Needed: the part that joins four linear guide blocks, a lift nut's bracket and two forward arms that hold a robot's torso. 50 a year.

Datum: x = 0 on the blocks' front faces, y = 0 midway between the rails, z = 0 at the lower blocks' centres.

- Blocks, 44 wide, at y ±36, z 0 and 140. Each has M5 threads 6.5 deep at ±16, ±18. The left rail is the reference; its blocks' inner flank is at y = 14.
- Torso arms in front: M6 threads at y ±41, z 30, 67, 127, 164.
- Nut bracket in front: M6 threads at y ±22, z 80; 5 mm dowels stand out at y ±24, z 64.
- The nut's flange comes to x = 16.
- Rubber buffers meet the ends at z −40 and 180, on y = 0, x = 6.
- Load: 400 N down with 200 N m forward; nut thrust to 2,100 N.

The 200 N m pulls the upper blocks forward and pushes the lower ones back: 200 / 0.14 / 2 = 714 N a block, or about 180 N a screw. The torso arms stand only 5 mm beside the rails' middles, so this force goes nearly straight through and hardly bends the plate. 6061 is strong enough.

Screws come from both sides. The blocks' M5 heads are sunk 5.5 mm from the front, and the M6 heads 6.5 mm from the back. In 12 mm of thickness that leaves 6.5 and 5.5 mm under the heads, and 4 mm of air to the nut's flange. The M6 heads must lie below the surface, because the guide blocks cover six of them.

A 3 mm shoulder runs down the back at y = 14. The left blocks are pushed against it. The nut bracket's dowel holes are milled in the same set-up as this shoulder, so the nut is tied to the reference rail. The plate is 116 mm wide, as wide as the blocks' outer flanks.

The part in build123d (millimetres):

```python
"""Carriage plate. The brief's datum lies at x = 18, y = 0, z = 1060 here."""

import math
from types import SimpleNamespace as Sizes
from build123d import *

web_x = -12
rail_y = 36
block_h = 30
carriage_z = 1020
carriage_h = 220
carriage_t = 12
fit = 0.02
clear = {2: 2.4, 2.5: 2.9, 3: 3.4, 4: 4.5, 5: 5.5, 6: 6.6, 8: 9}
counterbore = {2.5: 5, 3: 6.2, 4: 7.5, 5: 9.5, 6: 11}
CUT = Mode.SUBTRACT


def grid(xs, ys):
    return [(x, y) for x in xs for y in ys]


def both(v):
    return (-v, v)


def facing(way, at):
    """A face that looks along an axis. Points on it are given in the piece's other two coordinates, in the order x, y, z."""
    axis, sign = "XYZ".index(way[1]), 1 if way[0] == "+" else -1
    return Sizes(axis=axis, normal=Vector(*(sign * (k == axis) for k in range(3))), at=at)


def spots(face, points, height=0):
    """A place at each point of a face, with z pointing out of it."""
    if isinstance(face, Plane):
        return [face.location * Pos(u, v, height) for u, v in points]
    origins = [Vector(*p[:face.axis], face.at, *p[face.axis:]) for p in points]
    return [Plane(o + face.normal * height, z_dir=face.normal).location for o in origins]


def rounds(face, points, d, low, high, mode=Mode.ADD):
    with Locations(*spots(face, points, (low + high) / 2)):
        Cylinder(d / 2, abs(high - low), mode=mode)


def holes(face, points, d, depth):
    rounds(face, points, d, -depth, 0, CUT)


def counterbored(face, points, m, depth, sunk):
    holes(face, points, clear[m], depth)
    holes(face, points, counterbore[m], sunk)


def block(x0, x1, y0, y1, z0, z1, mode=Mode.ADD):
    with Locations(((x0 + x1) / 2, (y0 + y1) / 2, (z0 + z1) / 2)):
        Box(abs(x1 - x0), abs(y1 - y0), abs(z1 - z0), mode=mode)


def outline(points, radius=0):
    """A polygon with round corners, as a sketch; a third number is that corner's own radius."""
    area = sum(a[0] * b[1] - b[0] * a[1] for a, b in zip(points, [*points[1:], points[0]]))
    points = list(points) if area > 0 else [points[0], *points[:0:-1]]
    corners = []
    for k, p in enumerate(points):
        here, r = Vector(*p[:2]), p[2] if len(p) > 2 else radius
        a, b = ((Vector(*q[:2]) - here).normalized() for q in (points[k - 1], points[(k + 1) % len(points)]))
        half = math.acos(max(a.dot(b), -1)) / 2
        corners.append([here + a * (r / math.tan(half)), here + (a + b).normalized() * (r / math.sin(half) - r), here + b * (r / math.tan(half))] if r else [here])
    edges = []
    for corner, following in zip(corners, [*corners[1:], corners[0]]):
        if len(corner) > 1:
            edges.append(Edge.make_three_point_arc(*corner))
        if (following[0] - corner[-1]).length > 1e-6:
            edges.append(Edge.make_line(corner[-1], following[0]))
    return Face(Wire(edges))


def rectangle(x0, x1, y0, y1, radius=0):
    return outline([(x0, y0), (x1, y0), (x1, y1), (x0, y1)], radius)


def prism(sketch, axis, low, high, mode=Mode.ADD):
    """A sketch in the other two coordinates, extruded along an axis."""
    plane = {"X": Plane.YZ.offset(low), "Y": Plane.XZ.offset(-high), "Z": Plane.XY.offset(low)}[axis]
    return extrude(plane * sketch, amount=high - low, dir=plane.z_dir, mode=mode)


mast_dowel_d = 5
carriage_x, carriage_top, cheek_y = web_x + block_h, carriage_z + carriage_h, 41
block_z = (carriage_z + 40, carriage_top - 40)
nut_z = carriage_z + 95
cheek_h = 166
cheek_mid = carriage_top - cheek_h / 2
cheek_z = [cheek_mid + v for v in (-67, -30, 30, 67)]
block_holes = grid(both(16), both(18))
nut_block_screws = grid(both(22), [nut_z + 25])
nut_dowels, datum_h = grid(both(24), [nut_z + 9]), 3  # two dowels and a shoulder for the left guide blocks tie the nut to the left rail

front, back = facing("+X", carriage_x + carriage_t), facing("-X", carriage_x)
with BuildPart() as p:
    prism(rectangle(*both(rail_y + 22), carriage_z, carriage_top, 3), "X", carriage_x, carriage_x + carriage_t)
    block(carriage_x - datum_h, carriage_x, rail_y - 27, rail_y - 22, carriage_z, carriage_top)
    holes(front, nut_dowels, mast_dowel_d + fit, carriage_t)
    counterbored(front, [(y + u, z + v) for y, z in grid(both(rail_y), block_z) for u, v in block_holes], 5, carriage_t, 5.5)
    counterbored(back, grid(both(cheek_y), cheek_z) + nut_block_screws, 6, carriage_t, 6.5)

result = p.part
```
